- Bearing housing in the middle of a vehicle's front axle beam, which rocks 4° each way about a lengthwise pin.
- Beam: 40 × 40 × 3 tube in S355. The housing passes crosswise through both side walls, centred in them.
- Pin: 20 mm, with 48.4 mm between its shoulders.
- Two flanged plain bushes of PTFE-lined bronze run on the pin: 20 bore, 23 outside, 16.5 long including a flange 30 across and 1.5 thick. They enter from both ends.
- Load: 2.6 kN upright, 6.5 kN in jolts.
- Between beam and the frame member behind it lie 8.5 mm.
- Road spray and grit. 200 a year.

This is a short ring with a good bore, so it is turned from bar. S355 matches the beam it is welded into.

The length follows from the pin: 48.4 between shoulders, less two 1.5 mm flanges, less 0.4 of end play, gives 45 mm. In a 40 mm beam the sleeve then stands 2.5 mm proud on each side. That gives the weld a corner to fill and keeps the bush flanges off the beam.

The bore is 23 mm for the bushes and the outside 30 mm, the size of their flanges. The 3.5 mm wall leaves metal for welding. Because welding pulls the bore out of round, it is reamed afterwards. The program draws it as turned, at 22.6 mm: at the finished 23 mm the reamer would have nothing to cut. The outer edges are broken by 0.5 mm. At the bore that would be too little: under its flange such a bush has a fillet of about 1 mm, which would catch on the edge by up to 0.5 mm at each end and so could use up the 0.4 of end play. The bore's two edges are therefore broken by 1.9 mm, to 26.4 mm across at the faces. Reaming leaves 1.7 mm of that, which clears the fillet and lets the bushes start straight. Each face keeps a ring 1.3 mm wide, on which the flange seats.

The bore backs each bush over 15 - 1.7 = 13.3 mm. In a jolt the bushes see 6,500 / (2 × 13.3 × 20) = 12 MPa, which PTFE-lined bronze carries easily at such slow rocking.

CAD program (CadQuery, mm):

```python
"""Rocker sleeve."""

import cadquery as cq

SLEEVE_L = 45
ROCK_SLEEVE = (23, 30)  # finished bore and outside
REAM, BORE_EDGE = 0.4, 1.7  # left in the bore for reaming after welding; its broken edges once reamed, clear of the fillets under the bushes' flanges


def bush_profile(bore, d, z0, z1, edge=0.5, bore_edge=0.5):
    """A ring with its four edges broken."""
    a, b = bore / 2, d / 2
    return [(a + bore_edge, z0), (b - edge, z0), (b, z0 + edge), (b, z1 - edge), (b - edge, z1), (a + bore_edge, z1), (a, z1 - bore_edge), (a, z0 + bore_edge)]


bore, outside = ROCK_SLEEVE
profile = bush_profile(bore - REAM, outside, -SLEEVE_L / 2, SLEEVE_L / 2, bore_edge=BORE_EDGE + REAM / 2)  # as turned

result = cq.Workplane("XZ").polyline(profile).close().revolve(360, (0, 0), (0, 1))
```
